Balls of 40 mm lie heaped in a bucket, and must find their way into a feeder in its well. The collector plate closes the gap round the feeder and leads them in.

Datum: x = 0 in the feeder's middle, y = 0 at its wheel axis, z = 0 on top of its mouth, 10 above that axis.

- Feeder mouth: 43 wide, from y -92 back. Two screw lugs at x ±27.5, y -70.
- The feeder's left wall is cut down to z -14 from y -48 to -17; balls should enter there too.
- From y 5 back the feeder rises through the plate; its lugs reach x ±31. From y -25 to 5 its side walls slope up to z 8, under the plate.
- On the right the wheel's gear, 32 across, turns close under the plate at x 30.5 to 36.5.
- Stirring springs, 6 thick, sweep a 62 radius about the wheel axis at x -28.3. Their hub, 21 across, reaches x -44 with its screw.
- Bucket wall at z 26: x ±73.4, y -170.5 to 71.5, corners about R47. Rib feet stand out from it at x ±7, ±21 and ±44.5 in front, and ±44.5 behind. More ribs, at x ±75 in front and behind, lie within the wall at that height and stand free above it.
- Load: the balls only. 4,000 a year.

What matters is slope everywhere and no gap that traps a ball. The shape is a free-form funnel with many cut-outs, so I mould it in ABS, 2 mm thick, taken upright. Square to the steep sides that is 1.7 mm.

The funnel rises 26 mm from the mouth to the bucket's wall. That gives about 32 degrees at the sides, 19 in front and 15 behind, so a ball rolls down from any place on the slopes. Round the mouth runs a ledge. A level one would be 9 mm wide at the sides and 4 in front. A ball that leans on a side slope would touch it 5.7 mm from the slope's foot, so on the last 3.3 mm it could lie still. The ledge's top therefore rises 1 mm from the mouth's edge to the slope's foot, about 5 degrees at the sides and 8 in front, which makes the plate up to 2.9 mm thick there. Only the two screw heads have level seats, 7 mm across. Its rim follows the wall about 1 mm inside it, with notches for the rib feet.

On the left the plate dips 14 mm to the cut-down wall. Balls come in there among the stirring springs, which break up arches. The dip is 3 mm thick, taken upright.

One opening serves mouth, springs and riser. It is 44 mm wide at the mouth and leaves 1.5 mm beside the springs. A second notch clears the stirrer's hub. Two screws at the front lugs hold the plate.

The part in build123d (millimetres):

```python
"""Collector plate."""

import math
from build123d import *

WALL = 2
M3_CLEAR = 3.4
BOSS_D = 6.5
DEPTH = 290
ENDS = ((0, 1), (DEPTH, -1))  # where the reach of the bucket's ribs is measured from, in front and behind, and the way inward
RIBS = (((7, 40, 42, 44), (21, 40, 44, 48), (44.5, 46, 54, 62), (75, 56, 90, 150)), ((44.5, 22, 25, 27), (75, 32, 56, 80)))  # front and back: x, and reach at knee, ankle and toe
COLUMN_Y = 235
PICKUP_R = 30
FEED_Y = COLUMN_Y - PICKUP_R
MOUTH_Y = -92
LUG_X = 27.5
MOUTH_LUG = -70
BUSH_X = 28
BUSH_FLANGE = 2
END_FLOAT = 0.5
HUB_L = 10
GEAR_X = BUSH_X + BUSH_FLANGE + END_FLOAT
SHAFT_L = 2 * (GEAR_X + HUB_L)
STIR_X = -28.3
STIR_SEAT = 12
STIR_L = 50
STIR_D = 6
COLLECTOR = [(0, 31, MOUTH_Y - 4, -25, 6), (26, 72.5, -169.5, 70.5, 46.5)]
LEDGE_RISE, SEAT_D = 1, 7  # the ledge round the mouth rises to the slope's foot; the screw heads have level seats in it
COLLECTOR_TOP = [(-0.1, 21, MOUTH_Y + 1, -26, 2), [a + (b - a) * LEDGE_RISE / COLLECTOR[1][0] for a, b in zip(*COLLECTOR)], COLLECTOR[1]]  # the ledge's slope is drawn on 1 mm into the mouth
SILL_DIP = 14
SILL_FRONT = -48
SCOOP, SCOOP_T = [(-SILL_DIP, 31, SILL_FRONT, 0, 6), (26, 70, -88, 62, 40)], 3  # the collector dips to that sill; its thickness is taken upright
HUB_NOTCH = (-SHAFT_L / 2 - 4.5, STIR_X, -12, 12, 4)  # the scoop is cut away over the stirrer hub and its screw
CUT = Mode.SUBTRACT
ALONG_X = Plane.YZ
SIDES = (1, -1)


def outline(*corners):
    """A sketch through corners (x, y), or (x, y, radius) where they are rounded."""
    with BuildSketch() as sketch:
        with BuildLine():
            Polyline([c[:2] for c in corners], close=True)
        make_face()
        for x, y, *radius in corners:
            if radius and radius[0]:
                fillet(sketch.vertices().sort_by_distance((x, y, 0))[0], radius[0])
    return sketch.face()


def oblong(x0, x1, y0, y1, radius=0):
    return outline((x0, y0, radius), (x1, y0, radius), (x1, y1, radius), (x0, y1, radius))


def plan(half, front, back, front_r, back_r=None, inset=0):
    """A symmetric plan with rounded corners."""
    half, front, back, front_r, back_r = half - inset, front + inset, back - inset, front_r - inset, (back_r or front_r) - inset
    return outline((-half, front, max(front_r, 1)), (half, front, max(front_r, 1)), (half, back, back_r), (-half, back, back_r))


def tub(rows):
    """A body lofted through rows of (height, plan)."""
    return Solid.make_loft([Pos(0, 0, z) * plan(*row).outer_wire() for z, *row in rows], ruled=True)


def prism(sketch, start, end, draft=0, on=Plane.XY):
    """The sketch extruded from start to end, narrowing by the draft."""
    solid = Solid.extrude(sketch, (0, 0, abs(end - start)))
    if draft:
        solid = solid.draft([f for f in solid.faces() if abs(f.normal_at().Z) < 0.5], Plane.XY, draft)
    return on.offset(start).location * (solid if end > start else solid.mirror(Plane.XY))


def peg(d, start, end, spot=(0, 0), draft=0, on=Plane.XY):
    """A round of diameter d at start, narrowing by the draft toward end."""
    high = abs(end - start)
    base = Plane(on.from_local_coords((*spot, start)), on.x_dir, on.z_dir * (1 if end > start else -1))
    if draft:
        return Solid.make_cone(d / 2, d / 2 - high * math.tan(math.radians(draft)), high, base)
    return Solid.make_cylinder(d / 2, high, base)


def pocket(sketch, start, end, draft=0, on=Plane.XY):
    add(prism(sketch, start, end, draft, on), mode=CUT)


def holes(d, start, end, spots=((0, 0),), draft=0, on=Plane.XY):
    add([peg(d, start, end, spot, draft, on) for spot in spots], mode=CUT)


def funnel(lift, rows=COLLECTOR):
    """The room over the collector's underside, lifted so far."""
    top, *rim = rows[-1]
    return tub([(z + lift, *row) for z, *row in (*rows, (top + WALL, *rim))])


def scoop(lift):
    """The same over the dip in its left half."""
    return funnel(lift, SCOOP).split(ALONG_X, Keep.BOTTOM)


with BuildPart() as part:
    add([funnel(0), scoop(WALL - SCOOP_T)])
    add([funnel(WALL, COLLECTOR_TOP), scoop(WALL)], mode=CUT)
    gap, swept, reach, high = LUG_X + BOSS_D / 2 + 0.75, STIR_X - STIR_D / 2 - 1.5, STIR_SEAT + STIR_L + 2, COLLECTOR[1][0] + WALL
    pocket(outline((-22, MOUTH_Y, 2), (22, MOUTH_Y, 2), (22, 4), (gap, 4), (gap, 80), (swept, 80), (swept, -reach, 2), (-22, -reach, 2)), -high, high)
    pocket(oblong(*HUB_NOTCH), -high, high)
    for (face, way), ribs in zip(ENDS, RIBS):
        for x, _, ankle, toe in ribs:
            y, outer = face + way * ((2 * ankle + toe) / 3 + 2) - FEED_Y, x + (9 if x == ribs[-1][0] else 3)
            for side in SIDES:
                pocket(oblong(side * (x - 3), side * outer, y, y - way * 80, 1), -1, high)
    for d, floor in ((M3_CLEAR, -1), (SEAT_D, WALL)):
        holes(d, floor, 5, [(side * LUG_X, MOUTH_LUG) for side in SIDES])

result = part.part
```
